- Turns a potentiometer's shaft with a servo's output gear, through 180 degrees. Any lost motion here becomes steering error.
- Datum: ceiling of a pocket in the gear's underside. The pocket is 5.4 x 3.4 mm, corners R1, 1.7 mm deep, in hard steel.
- The shaft comes from below: 3 mm across, with two flats 1.5 mm apart over its last 2 mm. Its tip lies 0.8 mm below the ceiling.
- Gear and shaft may be out of line by 0.1 to 0.2 mm in any direction, and the shaft must take no side load.
- From 1.9 mm below the ceiling the space is a round bore of 6 mm; a fixed boss ends 2.6 mm below.
- Torque: only the potentiometer's friction.
- The gear is lowered on blind.
- Grease, up to about 90 C. 10,000 a year.

Two parallel axes that may be slightly apart, with no lost motion: that is an Oldham block. It slides lengthwise in the pocket and crosswise along the shaft's flats, so misalignment costs only a little friction.

Acetal slides well on steel and gives slightly, which allows a light rub where a hard part would need clearance. The block is 3.42 mm wide in the 3.4 mm pocket, and its slot is 1.48 mm on the 1.5 mm flats. Lengthwise it is 5 mm, with 0.2 mm free at each end.

It is 2.3 mm high. With 0.1 mm left above it, it ends 0.2 mm over the fixed boss, and its rounded corners stay inside the 6 mm bore as it slides. The slot is 1.6 mm deep and open at both sides.

Chamfers of 0.3 mm on the top edge and the slot's mouth guide gear and shaft together. It is moulded, with the slot formed by a blade in the core.

The model, in CadQuery:

```python
"""Coupler. An Oldham block: it rubs on the pocket's sides and on the flats, so it floats without backlash.

It stands as fitted, with its underside on z = 0; the pocket's ceiling is at z = 2.4.
"""

import cadquery as cq

LEAD_IN = 0.3
POCKET_W = 3.4
COUPLER_L, COUPLER_H, COUPLER_R, COUPLER_SLOT_H, COUPLER_RUB = 5, 2.3, 1, 1.6, 0.02
POT_FLATS = 1.5

half_slot = (POT_FLATS - COUPLER_RUB) / 2
slot = (
    cq.Workplane("XZ")
    .polyline([
        (-half_slot - LEAD_IN, 0),
        (half_slot + LEAD_IN, 0),
        (half_slot, LEAD_IN),
        (half_slot, COUPLER_SLOT_H),
        (-half_slot, COUPLER_SLOT_H),
        (-half_slot, LEAD_IN),
    ])
    .close()
    .extrude(POCKET_W, both=True)
)

coupler = (
    cq.Workplane("XY")
    .rect(COUPLER_L, POCKET_W + COUPLER_RUB)
    .extrude(COUPLER_H)
    .edges("|Z")
    .fillet(COUPLER_R)
    .faces(">Z")
    .edges()
    .chamfer(LEAD_IN)
    .cut(slot)
)

result = coupler
```
